- Stops a 150 g battery pack from rattling or jumping in its cradle when a pool robot is dropped in its carton.
- The pack's top is flat, 23 × 44 mm. Take its centre as the datum.
- Two plastic ribs come down over it when the housing closes. At their ends they are 1.4 mm thick and 23.4 mm long. They run along the 44 mm side and stand 4 mm either side of the centre. Their ends stop 2 mm above the pack.
- Battery leads, 1.8 mm thick, leave the top 16 mm from the centre along the long side and must stay free.
- Dry, sealed room, warmed by motor and battery.
- Heights may vary by a few tenths of a millimetre.
- It is placed by hand before closing. 50,000 a year.

Rigid ribs alone would either miss the pack or press hard on it as heights vary. A soft layer takes up that scatter.

Foam 3 mm thick in a 2 mm gap is squeezed by a third. With a firm enough foam, that keeps the pack down with some travel left in both directions. The ribs' ends press on only 2 × 1.4 × 23.4 = 66 mm², so to carry the pack's 1.5 N upside down the foam must push back with 22 kPa; soft packing foam gives about 5. Order microcellular polyurethane with at least 40 kPa at a quarter squeeze, in a grade with a low compression set at 70 °C, as the room is warm. A hard drop presses the foam further, and the ribs stop the pack before it has risen 2 mm.

The pad is 16 × 26 mm. It reaches about 3 mm past the ribs' outer faces and 1 mm past their ends, so a slightly misplaced pad still lies under both. Its edge stays 13 mm from the centre, about 2 mm clear of the leads.

It is a flat piece with 2 mm corners, cut from self-adhesive sheet with a steel-rule die. It is stuck to the pack's top, so that it can't slip or fall off while the housing closes. A moulded rubber pad would need its own mould for no gain.

The model, in CadQuery:

```python
"""Battery pad."""

import cadquery as cq

PAD_X, PAD_Y, PAD_R, PAD_T = 16, 26, 2, 3  # squeezed by a third

result = (
    cq.Workplane("XY")
    .rect(PAD_X, PAD_Y)
    .extrude(PAD_T)
    .edges("|Z")
    .fillet(PAD_R)
)
```
